- Closes the underside of a shear's box-shaped table, which must resist bending and twist under a 26 kN cut.
- Datum: mid-length, and the front wall's inner face.
- It fills the space between front and rear walls, 361.4 mm apart, and between two end plates, 2,660.8 mm apart.
- Four cross ribs, 9.5 mm thick, stand on it at 270 and 810 mm to each side of the middle.
- It goes in after the box's other plates, from below. The ribs' seams along it are made afterwards, from inside.
- The table may bear only on its end plates. The ledges under them reach 22 mm further in, so the floor's underside lies 5 mm above the plates' feet.
- A bracket hangs under it 1,120 mm to each side, 13 to 98 mm from the front wall. An air cylinder pushes each with 1.2 kN, 116 mm below the floor.
- 150 a year.

With this plate the table becomes a closed tube, which resists twist far better than an open channel. The plate must be continuous along its edges, yet let a welder reach inside.

It is laser cut from 6.35 mm S235, which welds to the rest of the box without preheating. Three openings of 300 x 160 mm take a hand and a torch. They are centred in the three middle bays, which leaves 115 mm of plate to each rib and about 100 mm to each wall. Each rib can be reached from at least one side. The openings' 60 mm corner radii avoid notches where the plate carries shear.

The two end bays stay closed, because the cylinder brackets hang there. Each puts 1.2 kN x 116 mm = 139 N m into the floor, and a matching opening would begin only about 3 mm behind the bracket's foot.

The part in CadQuery (millimetres):

```python
"""Table floor."""

import cadquery as cq

FRAME_PLAY = 1.5  # where the frame's width as welded comes in
HALF = 1385
FRONT = -410
TABLE_HALF = HALF - FRAME_PLAY
TABLE_T = 15.88
SEAT_T = 31.75
SEAT_BACK = -1
FLOOR_T = 6.35
TABLE_END_T = 38.1
TABLE_END_X = TABLE_HALF - 15 - TABLE_END_T / 2  # the ends stand in, to leave their seams a land
TABLE_RIBS = 4
TABLE_RIB_PITCH = 540
HAND_HOLE_L, HAND_HOLE_W, HAND_HOLE_R = 300, 160, 60  # in the floor, for the welder
SEAT_FRONT, BOX_FRONT = SEAT_BACK - SEAT_T, FRONT + TABLE_T
BOX_D = SEAT_FRONT - BOX_FRONT

hand_holes = (
    cq.Workplane("XY", origin=(0, BOX_D / 2, 0))
    .rarray(TABLE_RIB_PITCH, 1, TABLE_RIBS - 1, 1)
    .rect(HAND_HOLE_L, HAND_HOLE_W)
    .extrude(FLOOR_T)
    .edges("|Z")
    .fillet(HAND_HOLE_R)
)

result = (
    cq.Workplane("XY")
    .box(2 * TABLE_END_X - TABLE_END_T, BOX_D, FLOOR_T, centered=(True, False, False))
    .cut(hand_holes)
)
```
